A prosthetic hand's frame plate has to stand on its tilting wrist, and this piece joins the two. Heights count from its underside, and depths from the wrist's centre line. Below it is a yoke with a raised pilot of 40 × 19.6 mm, 3 mm high, its corners rounded to 2.6 mm, from 6.3 mm in front to 13.3 mm behind, with M3 threads at ±15.3 mm, 2.2 mm behind. The tilt axis lies 6.5 mm under the underside. A locking sector, 19 mm wide and 14.6 mm in radius about that axis, swings up through the piece. It sweeps from 1.3 mm in front to 13.1 mm behind at the underside, and to 11.1 mm behind at 3 mm up. The frame plate's back face is upright, 12 mm behind centre, with two 3.4 mm holes at ±8.5 mm, 11.8 mm up. Its foot is 6.5 mm up and has a notch in the middle, 1.7 mm high, which narrows from 33.4 mm at the foot to 30 mm. The wrist carries 2.5 N m. At 25.7° of tilt the piece must land on a 54 mm ring whose top is 11.5 mm below. Over its last 6 mm the ring narrows to 52 mm, and its top edge has a 1 mm round. Make 120 a year.

The whole hand hangs on this joint, so I mill it from 6061-T6 in one piece and anodise it black. The body is a disc of 54 mm, the ring's own diameter and 6.5 mm thick, so that its rim meets the ring's as the tilt stop.

A tab 30 mm wide and 5 mm thick rises 10 mm behind the frame plate and holds two M3 threads. At its root 2.5 N m gives 2.5 / (30 × 5² / 6 mm³) = 20 MPa, and a 1.5 mm round eases the corner.

From below, a recess takes the yoke's pilot with 0.2 mm of room all round. Its corners, like the window's for the sector, are a little rounder than a 5 mm cutter. The front of the disc carries little, so I pocket it from above to a floor of 1.2 mm. The yoke's screws keep 3.5 mm of metal under their heads.

CAD program (CadQuery, mm):

```python
"""Wrist disc. Its underside lies at Z = 103.5; Y counts backward from the wrist's centre line."""

import cadquery as cq

FOOT_BACK = -0.5
FIT = 0.2
KNUCKLE_Y = 9.5
CHASSIS_T = 3
CHASSIS_Y = KNUCKLE_Y + FOOT_BACK
CHASSIS_BACK = CHASSIS_Y + CHASSIS_T
WRIST_D = 54
DISC_Z = 103.5
PALM_Z = 110
YOKE_FRONT = -6.3
YOKE_TOP = 106.5
YOKE_PILOT = 20
PILOT_BACK = 13.3
PILOT_ROUND = 2.6
YOKE_SCREWS, DISC_SCREWS = ((-15.3, 2.2), (15.3, 2.2)), ((-8.5, 115.3), (8.5, 115.3))
UPSTAND, UPSTAND_ROOT, DISC_EDGE = (15, 17, 120), 1.5, 1  # the tab for the chassis: half width, back, top; the round at its root
CUTTER_R, SECTOR_WINDOW = 2.5, (11.5, -1.5, 11.7)  # the disc's inside corners; the window in which the lock's sector swings
DISC_POCKET = (24.5, -8.5, 5.3)
CLEAR = {1.6: 1.8, 2: 2.2, 3: 3.4}  # clearance holes


def rounded_block(half, front, back, r, z0, z1):
    """A block centred on X = 0, its upright edges rounded."""
    return (
        cq.Workplane("XY", origin=(0, (front + back) / 2, z0))
        .rect(2 * half, back - front)
        .extrude(z1 - z0)
        .edges("|Z")
        .fillet(r)
    )


def pilot(room):
    return rounded_block(
        YOKE_PILOT + room, YOKE_FRONT - room, PILOT_BACK + room, PILOT_ROUND + room, DISC_Z, YOKE_TOP
    )


def sector_window():
    half, front, back = SECTOR_WINDOW
    return rounded_block(half, front, back, CUTTER_R + FIT, DISC_Z, top)


def disc_pocket():
    radius, edge, depth = DISC_POCKET
    plane = cq.Workplane("XY", origin=(0, 0, PALM_Z - depth))
    front = plane.center(0, edge - radius).rect(2 * radius, 2 * radius).extrude(depth)
    return plane.circle(radius).extrude(depth).intersect(front).edges("|Z").fillet(CUTTER_R + FIT)


half, back, top = UPSTAND

disc = (
    cq.Workplane("XY", origin=(0, 0, DISC_Z))
    .circle(WRIST_D / 2)
    .extrude(PALM_Z - DISC_Z)
    .edges("%CIRCLE")
    .fillet(DISC_EDGE)
)
upstand = rounded_block(half, CHASSIS_BACK, back, 0.5, PALM_Z, top)
root = cq.selectors.BoxSelector(
    (-half - 0.5, CHASSIS_BACK - 0.5, PALM_Z - 0.1),
    (half + 0.5, back + 0.5, PALM_Z + 0.1),
    boundingbox=True,
)
yoke_holes = (
    cq.Workplane("XY", origin=(0, 0, YOKE_TOP))
    .pushPoints(YOKE_SCREWS)
    .circle(CLEAR[3] / 2)
    .extrude(PALM_Z - YOKE_TOP)
)
disc_holes = (
    cq.Workplane("XZ", origin=(0, back, 0))
    .pushPoints(DISC_SCREWS)
    .circle(3 / 2)  # M3
    .extrude(back - CHASSIS_BACK)
)

result = (
    disc.union(upstand)
    .edges(root)
    .fillet(UPSTAND_ROOT)
    .cut(pilot(FIT))
    .cut(sector_window())
    .cut(disc_pocket())
    .cut(yoke_holes)
    .cut(disc_holes)
)
```
